- Job: the front arm that carries a track frame out from the side of a 350 kg tracked machine.
- Datum: outer face of the steel mounting plate on the hull; x runs outward.
- Two upright 8 mm steel frame plates meet its underside, at x = 14.5 to 22.5 and 137.5 to 145.5.
- A 40 mm square steel beam meets its rear face, centred at x = 125.
- A 10 mm thick threaded plug for a lifting eye closes the outer end. The plug's outer face is at x = 155, and it is welded all round.
- Nothing of the part may pass x = 160, the track's outer edge.
- Load: 3.4 kN upward at x = 80. That is half the machine's weight on one stub, doubled for bumps.
- Mud, grit and rain.
- 48 a year.

Everything that meets this arm is flat steel to be welded, so I want flat faces and a weldable steel. Square tube in S235 gives both as bought. A saw cut at each end is all the work, and it is coated with its frame.

I take 40 × 40 × 3 mm, so its rear face matches the beam that butts against it. The load bends it at the mounting plate with 3.4 kN × 80 mm = 272 Nm. With about 4,660 mm³ of section modulus that is 58 MPa, a quarter of the yield stress. The rest is reserve for side loads when the machine turns.

The length is 157 mm. The plug's face lies at 155, so the tube stands 2 mm past it and leaves a corner for the weld. It stays 3 mm inside the track's edge.

The part in CadQuery (millimetres):

```python
"""Front stub. It is drawn along z: z = 0 is the mounting plate's outer face, and z runs outward like the brief's x."""

import cadquery as cq

HULL_W = 400
BEAM = 40
BEAM_WALL = 3
STUB_END = 360
STUB_ROOT = HULL_W / 2  # inner face of the front arm's mounting plate, from the machine's middle
MOUNT_T = 15
STUB_CAP_T, STUB_CAP_SUNK = 10, 2
STUB_MOUTH = STUB_END + STUB_CAP_T + STUB_CAP_SUNK


def square_tube(length):
    bore = BEAM - 2 * BEAM_WALL
    outer = cq.Workplane("XY").rect(BEAM, BEAM).extrude(length).edges("|Z").fillet(2 * BEAM_WALL)
    inner = cq.Workplane("XY").rect(bore, bore).extrude(length).edges("|Z").fillet(BEAM_WALL)
    return outer.cut(inner)


def make_front_stub():
    return square_tube(STUB_MOUTH - STUB_ROOT - MOUNT_T)


result = make_front_stub()
```
